A driverless vehicle has a soft, pressure-sensitive bumper round each end. This part is the firm backing that the bumper is stuck to. Dimensions run from the vehicle's centre and the floor.

- Bumper's back face: 482 mm to each side and 932 mm ahead, with 77 mm corner radii; 47 to 73 mm high.
- The bumper's ends start to turn inward 129 mm ahead of centre; keep clear of them.
- The steel floor plate, 47 to 53 mm high, has its edge 4 mm inside that face. Beside each castor, centred 640 mm ahead, the edge is cut away for 70 mm.
- Steel cover posts stand on the backing at 73 mm.
- Load: 1 kN inward at any point, from a touch at creeping speed.
- Indoor use, some oil.
- 400 a year.

The bumper needs an unbroken face round two corners, so one flat bar is bent twice, with no joint where a knock is likeliest. Mild steel S235 bends easily and welds to the floor plate and posts.

The bar is 4 mm thick, which fills the gap between plate edge and bumper. It is 25 mm high, backing all but 1 mm of the bumper. The inside bend radius is 73 mm, giving the 77 mm outside. Each leg stops 132 mm from centre, 3 mm before the bumper turns in.

One weak place is the 70 mm without a plate behind it. As a beam held at both ends it sees 1,000 × 70 / 8 = 8,750 N mm. The section modulus is 25 × 4² / 6 = 67 mm³, so the bending stress is 131 MPa. A push at the top edge, 12.5 mm above the bar's middle, also twists the bar: 1,000 × 12.5 / 2 = 6,250 N mm to each side, or 52 MPa of shear. Together that is √(131² + 3 × 52²) = 159 MPa, against a yield of 235 MPa. The other is the top edge where there is a plate, for the plate holds only the bar's lowest 5 mm. A push there bends the bar over the plate, 20 mm below: 1,000 × 20 = 20,000 N mm. Spread over some 40 mm of bar, with a section modulus of 40 × 4² / 6 = 107 mm³, that is 187 MPa: it holds, with little to spare. At the bar's two ends, where the load spreads one way only, the top corner may yield a little, but it folds only at about 2 × 235 × 4² / 4 = 1,880 N. The bar is painted after welding.

The model, in FreeCAD:

```python
"""Bumper rail. Ahead is -y, and z = 0 is the rail's lower edge, 48 mm above the floor."""

import FreeCAD as App
import Part
from FreeCAD import Vector

LENGTH = 1900
WIDTH = 1000
SKIRT_X = 485
SKIRT_R = 80
BUMPER_DEPTH = 18
RAIL_T, RAIL_H, RAIL_END_Y = 4, 25, 132


def block(x, y, r):
    """A block as high as the rail, from its ends ahead to -y, the two corners ahead rounded by r."""
    box = Part.makeBox(2 * x, y - RAIL_END_Y, RAIL_H, Vector(-x, -y, 0))
    corners = [e for e in box.Edges
               if abs(e.CenterOfMass.z - RAIL_H / 2) < 0.01 and abs(e.CenterOfMass.y + y) < 0.01]
    return box.makeFillet(r, corners)


RAIL_X, RAIL_Y = WIDTH / 2 - BUMPER_DEPTH, LENGTH / 2 - BUMPER_DEPTH
RAIL_R = SKIRT_R - (SKIRT_X - RAIL_X)

rail = block(RAIL_X, RAIL_Y, RAIL_R).cut(block(RAIL_X - RAIL_T, RAIL_Y - RAIL_T, RAIL_R - RAIL_T))

result = rail
Part.show(result)
```
